The right end wall of a flat-pack hall shoe cabinet. Datum: its inner face, with z from its lower end and y from its front edge.

1. It stands on an 18 mm board and carries another 1,124 mm above. Both are 400 deep and end 20 mm outside the datum face.
2. Butting on the inner face: a floor (z 148 to 166, y 22 to 382), a deck (z 886 to 904, y 40 to 382) and a rail (z 886 to 944, y 22 to 40).
3. Three shelves, undersides at z 332, 516 and 700, have notches 5 deep at y 92 and 348 for round supports.
4. A 3 mm back has its front face at y 382.
5. Hinge plates, 1.5 thick: 3.5 x 13 screws at y 56.5, z 236, 268, 790 and 822.
6. Drawer runner, 1.2 thick: the same screws at y 99, 211 and 339, z 1,032.
7. Load: 450 N downward.
8. The outer face is on show. Assembly is by hand tools.
9. 2,000 a year.

Every connection has to come from the inner face or the ends, because the outer face shows. I take 18 mm melamine-faced MDF, routed inner face up, with both ends bored in a jig and a 1 mm ABS band on the front edge.

Floor and deck each get two 8 mm dowel holes, 10 deep, and two 5 mm holes for cam bolts. The rail gets two dowels. The upper end has dowels and two cams, in 15 mm bores 34 mm from the end. They are 13.5 deep and leave 4.5 mm of board. The lower end takes dowels and screws from below, where the heads are hidden.

Shelf supports are 5 mm pins in holes 9 deep. Their centres lie 2.5 mm above each shelf's underside, so the pins fill the notches. Hinge and runner pilots are about 12 deep, which leaves some 6 mm.

The back sits in a groove 3.6 wide and 6 deep. It runs the full length, so the cutter passes straight through.

The model, in CadQuery:

```python
"""Right side.

The origin lies at mid-thickness, on the lower end and the front edge; the inner face is at x = -9.
SIDE_Z is the lower end's height above the ground, from which TOP_Z, FLOOR_Z, DECK_Z, SHELF_Z, BOX_Z and RUNNER_Z count too.
"""

import cadquery as cq

DEPTH, HEIGHT, LEG_H = 400, 1280, 120
T = 18
BAND = 1  # thickness of the ABS edge band
SETBACK = 22  # of what lies behind the doors
NICHE_H, SHELF_PITCH, SHELVES = 148, 184, 3
SIDE_Z, TOP_Z = LEG_H + T, HEIGHT - T
FLOOR_Z = SIDE_Z + NICHE_H
DECK_Z = 1024  # lower edge of the rail
SHELF_Z = [FLOOR_Z + SHELF_PITCH * (i + 1) for i in range(SHELVES)]
SHELF_Y = 55  # air rises in front of the shelves; they reach the back, and are screwed to it
BACK_Y = 382
BACK_T = 3
GROOVE, PLAY = 6, 0.6  # depth of the grooves, and room in them for the board's tolerance
DOOR_H = 762
HINGE_Z = (104, DOOR_H - 104)
PLATE_Y, PLATE_SCREW_Z = T + 1.5 + 37, (-16, 16)  # System 32: 37 behind the door and its gap
PLATE_T = 1.5
RUNNER_SHEET = 1.2
RUNNER_Y = 30
RUNNER_HOLES = (69, 181, 309)  # the runner's holes used here, from its front end
BOX_H, BOX_Z = 140, 1100
RUNNER_Z = BOX_Z + BOX_H / 2
FIXING_Y, DOWEL_Y = (110, 310), (78, 342)
RAIL_DOWEL_Z = (13, 45)
DOWEL_D = 8
DOWEL_L = 30
DOWEL_IN_FACE = 10
CAM_D, CAM_REACH, CAM_FOOT = 15, 34, 4.5  # cam connector 15/34; its foot lies below the bolt's axis
BOLT_HOLE_D = 8
BOLT_THREAD = 11
SYSTEM_D = 5  # holes for bolts and shelf pins
PIN_L, PIN_Y = 16, (SHELF_Y + 37, BACK_Y - 34)
SCREWS = {  # length, pilot
    "Carcass screw": (50, 3.5),
    "Plate screw": (13, 2.5),
    "Runner screw": (13, 2.5),
}


def bore(body, plane, mouths, d, depth):
    """Blind holes from a workplane; a negative depth runs against its normal."""
    return body.copyWorkplane(plane).pushPoints(mouths).circle(d / 2).cutBlind(depth)


def pilot(body, plane, mouths, screw, through):
    """Pilot holes for a screw that first passes through so much."""
    length, d = SCREWS[screw]
    return bore(body, plane, mouths, d, length - through + 0.5)


def row(ys, z):
    return [(y, z) for y in ys]


h = TOP_Z - SIDE_Z
bottom = cq.Workplane("XY")
top = cq.Workplane("XY", origin=(0, 0, h))
inner = cq.Workplane("YZ", origin=(-T / 2, 0, 0))  # local coordinates are y and z

# Blank, cut short where it is banded, with the groove for the back
side = cq.Workplane("XY", origin=(0, BAND, 0)).box(T, DEPTH - BAND, h, centered=(True, False, False))
side = side.cut(
    cq.Workplane("XY", origin=(-T / 2, BACK_Y - PLAY / 2, 0)).box(GROOVE, BACK_T + PLAY, h, centered=False)
)

# Lower edge: dowels and screws
dowels = [(0, y) for y in DOWEL_Y]
fixings = [(0, y) for y in FIXING_Y]
edge_depth = DOWEL_L - DOWEL_IN_FACE + 2
side = bore(side, bottom, dowels, DOWEL_D, edge_depth)
side = pilot(side, bottom, fixings, "Carcass screw", T)

# Upper edge: dowels and cam connectors
side = bore(side, top, dowels, DOWEL_D, -edge_depth)
side = bore(side, inner, row(FIXING_Y, h - CAM_REACH), CAM_D, T / 2 + CAM_FOOT)
side = bore(side, top, fixings, BOLT_HOLE_D, -(CAM_REACH - CAM_D / 4))

# Inner face: floor, deck and rail
for z in (FLOOR_Z, DECK_Z):
    side = bore(side, inner, row(DOWEL_Y, z + T / 2 - SIDE_Z), DOWEL_D, DOWEL_IN_FACE)
    side = bore(side, inner, row(FIXING_Y, z + T / 2 - SIDE_Z), SYSTEM_D, BOLT_THREAD + 1)
rail_points = [(SETBACK + T / 2, DECK_Z + z - SIDE_Z) for z in RAIL_DOWEL_Z]
side = bore(side, inner, rail_points, DOWEL_D, DOWEL_IN_FACE)

# Inner face: shelf pins, hinge plates and drawer runner
pin_points = [(y, z + SYSTEM_D / 2 - SIDE_Z) for z in SHELF_Z for y in PIN_Y]
side = bore(side, inner, pin_points, SYSTEM_D, PIN_L / 2 + 1)
plate_points = [(PLATE_Y, FLOOR_Z + z + dz - SIDE_Z) for z in HINGE_Z for dz in PLATE_SCREW_Z]
side = pilot(side, inner, plate_points, "Plate screw", PLATE_T)
runner_points = row([RUNNER_Y + y for y in RUNNER_HOLES], RUNNER_Z - SIDE_Z)
side = pilot(side, inner, runner_points, "Runner screw", RUNNER_SHEET)

result = side
```
